- Carries a vacuum gripper on a robot's tool face. Datum: the face and its axis; angles run clockwise, seen from the gripper.
- Tool face to ISO 9409-1-50-4-M6: recess 31.5 H7, 5 mm deep; four M6 threads on a 50 mm circle at 45°, 135°, 225°, 315°, which screws may enter 7.5 mm; a 6 H7 hole, 7 mm deep, on that circle at 0°.
- Gripper: a 20 mm square aluminium profile lies flat across the far side, along the line from 29° to 209°; its short end, at 29°, stops 28 mm from the axis. Two M5 screws come through it, 16 mm either side of the axis, and reach 9 mm beyond it.
- Load: 45 N, 150 mm from the axis, any way up.
- Not wider than the 63 mm face. 1,000 a year.

Two screw patterns overlap here: the profile runs only 16° away from two of the M6 screws and covers their heads. So the M6 heads must be sunk, and the adapter goes on before the profile.

The disc is 63 mm across and 14 mm thick. M6 × 12 screws sit in 11 mm counterbores with 4.5 mm left under the head, which lets them enter the face by 7.5 mm. Their heads end 3.5 mm below the profile. The thickness also takes the M5 threads, 11.3 mm deep, as blind holes.

A 31.46 mm spigot, 4 mm high, centres the disc without touching the recess's floor, and a pressed 6 mm dowel sets its angle. The load pries the profile on its short end and pulls the far M5 with about 170 N, so 6061 is ample. Everything but the holes is turned.

CAD program (CadQuery, mm):

```python
"""Gripper adapter. The tool face is z = 0; the robot lies toward +z, the gripper toward -z."""

from math import radians, tan
import cadquery as cq

PITCH = {2: 0.4, 2.5: 0.45, 3: 0.5, 4: 0.7, 5: 0.8, 6: 1, 8: 1.25, 10: 1.5, 12: 1.75}
CORE = {2: 1.6, 2.5: 2.05, 3: 2.5, 4: 3.3, 5: 4.2, 6: 5, 8: 6.8, 10: 8.5, 12: 10.2}
CLEAR = {2: 2.4, 2.5: 2.7, 3: 3.4, 4: 4.5, 5: 5.5, 6: 6.6, 8: 9, 10: 11, 12: 13.5}
HEAD = {2: 3.8, 2.5: 4.5, 3: 5.5, 4: 7, 5: 8.5, 6: 10, 8: 13, 10: 16}
DRILL_POINT = 140
LEAD_IN = 0.5  # chamfer on the spigot and on the disc's rim at the tool face
PILOT_PLAY = 0.02  # comes off the radius of a turned spigot
TIGHT = 0.01  # interference on the radius of the pressed dowel
ISO_PILOT = 63
ISO_RECESS = 31.5
ISO_RECESS_DEPTH = 5
ISO_CIRCLE = 50
ISO_DOWEL = 6
ISO_ANGLES = (45, 135, 225, 315)
GRIPPER_CLOCK, ADAPTER, STEM_SCREWS = -151, 14, 16


def point_of(d):
    return d / 2 / tan(radians(DRILL_POINT / 2))


def thread_depth(screw, engaged):
    return round(engaged + 1.6 * PITCH[screw], 1)


def drill_depth(screw, engaged):
    return round(thread_depth(screw, engaged) + 1.6 * PITCH[screw], 1)


def turned(corners):
    """A closed outline of corners (radius, z), revolved about the z axis."""
    return cq.Workplane("XZ").polyline(corners).close().revolve(360, (0, 0, 0), (0, 1, 0))


def tapped(screw, engaged):
    """A blind tapped hole from z = 0 downward, for a screw that enters so far."""
    thread, drill, core = thread_depth(screw, engaged), drill_depth(screw, engaged), CORE[screw] / 2
    return turned([(0, 0), (screw / 2, 0), (screw / 2, -thread), (core, -thread), (core, -drill), (0, -drill - point_of(2 * core))])


def dowel_hole(d, depth):
    """Reamed to depth from z = 0 downward, and drilled a little further."""
    pilot = round(d) / 2 - 0.1
    return turned([(0, 0), (d / 2, 0), (d / 2, -depth), (pilot, -depth), (pilot, -depth - 1), (0, -depth - 1 - point_of(2 * pilot))])


ADAPTER_SEAT = 4.5
STEM_ANGLES = (GRIPPER_CLOCK, GRIPPER_CLOCK + 180)


def make_gripper_adapter():
    spigot = (
        cq.Workplane("XY")
        .circle(ISO_RECESS / 2 - PILOT_PLAY)
        .extrude(ISO_RECESS_DEPTH - 1)
        .faces(">Z").edges().chamfer(LEAD_IN)
    )
    adapter = (
        cq.Workplane("XY")
        .circle(ISO_PILOT / 2)
        .extrude(-ADAPTER)
        .faces("<Z").edges().chamfer(1)
        .faces(">Z").edges().chamfer(LEAD_IN)
        .union(spigot)
    )
    adapter = (
        adapter.faces("<Z")
        .workplane(origin=(0, 0, -ADAPTER))
        .polarArray(ISO_CIRCLE / 2, ISO_ANGLES[0], 360, len(ISO_ANGLES))
        .cboreHole(CLEAR[6], HEAD[6] + 1, ADAPTER - ADAPTER_SEAT)
    )
    stem_hole = tapped(5, 10).rotate((0, 0, 0), (1, 0, 0), 180).translate((STEM_SCREWS, 0, -ADAPTER))
    for angle in STEM_ANGLES:
        adapter = adapter.cut(stem_hole.rotate((0, 0, 0), (0, 0, 1), angle))
    return adapter.cut(dowel_hole(ISO_DOWEL - 2 * TIGHT, ISO_DOWEL).translate((ISO_CIRCLE / 2, 0, 0)))


result = make_gripper_adapter()
```
